A swivelling drive unit hangs on a vertical shaft. This piece sits on the shaft's upper end, carries the unit when it is lifted, and ends its swivel at ±90°. 300 a year, indoors.

Datum: shaft axis and shaft shoulder (z = 0); +x is the vehicle's fixed lifting side. The shaft has a 24 mm spigot, 7.5 mm high, with flats 17 mm apart that face ±x when the drive is straight. An M8 screw and a 34 mm washer clamp your piece on the shoulder.

A 19 mm roller pushes up from below with up to 800 N, 30 to 41 mm from the axis on the +x side, and wanders 17 mm to either side. It must find its seat at every swivel angle. Rubber-sleeved posts of 28 mm diameter stand at x = 21, y = ±63. The unit can turn against them with 70 N m. A sensing vane hangs from M4 screws 28.5 and 37 mm from the axis, on the side away from the roller when the drive is straight. The roller's crank, 52 mm across, turns with its face at x = 42, level with your piece: stay within 42 mm radius on that side, and within 73 mm elsewhere.

The roller must meet a seat at any angle, so the body is an 80 mm disc, which clears the crank by 2 mm. One arm, 14 mm wide and 70 mm long, points away from the roller. Turned 90° to either side, its flank meets a post.

There it takes 70 N m / 63 mm = 1,110 N. At the disc's edge, 23 mm inward, that bends the 14 × 8 mm arm with 25.6 N m, or 98 MPa. The root has 4 mm fillets.

The same torque enters the shaft through the two flats with a short lever, so I take C45 instead of mild steel. The hole copies the spigot with 0.1 mm all round.

A thickness of 8 mm stands 0.5 mm above the 7.5 mm spigot, so the washer clamps the plate and not the shaft's end. Everything is in one flat outline: laser-cut, tumbled and blackened. Only the vane's two M4 holes are drilled 3.3 mm before they are tapped, for the laser would harden their edges.

The part in CadQuery (millimetres):

```python
"""Top plate."""

import math
import cadquery as cq

PLATE = 8
SPIGOT_D = 24
SPIGOT_FLAT = 8.5
TOP_D = 80
ARM = (70, 14)
VANE_SCREWS = [(-37, 0), (-28.5, 0)]

arm = (
    cq.Workplane("XY")
    .box(ARM[0], ARM[1], PLATE, centered=(True, True, False))
    .edges("|Z")
    .fillet(3)
    .translate((-ARM[0] / 2, 0, 0))
)

# where the arm's sides meet the disc
corner_x = -math.sqrt((TOP_D / 2) ** 2 - (ARM[1] / 2) ** 2)

spigot = (
    cq.Workplane("XY")
    .circle(SPIGOT_D / 2 + 0.1)
    .extrude(PLATE)
    .intersect(cq.Workplane("XY").box(2 * (SPIGOT_FLAT + 0.1), TOP_D, 3 * PLATE))
)

plate = (
    cq.Workplane("XY")
    .circle(TOP_D / 2)
    .extrude(PLATE)
    .union(arm)
    .edges("|Z")
    .edges(cq.selectors.BoxSelector((corner_x - 1, -ARM[1], -1), (corner_x + 1, ARM[1], PLATE + 1)))
    .fillet(4)
    .cut(spigot)
    .cut(cq.Workplane("XY").pushPoints(VANE_SCREWS).circle(4 / 2).extrude(PLATE))
)

result = plate
```
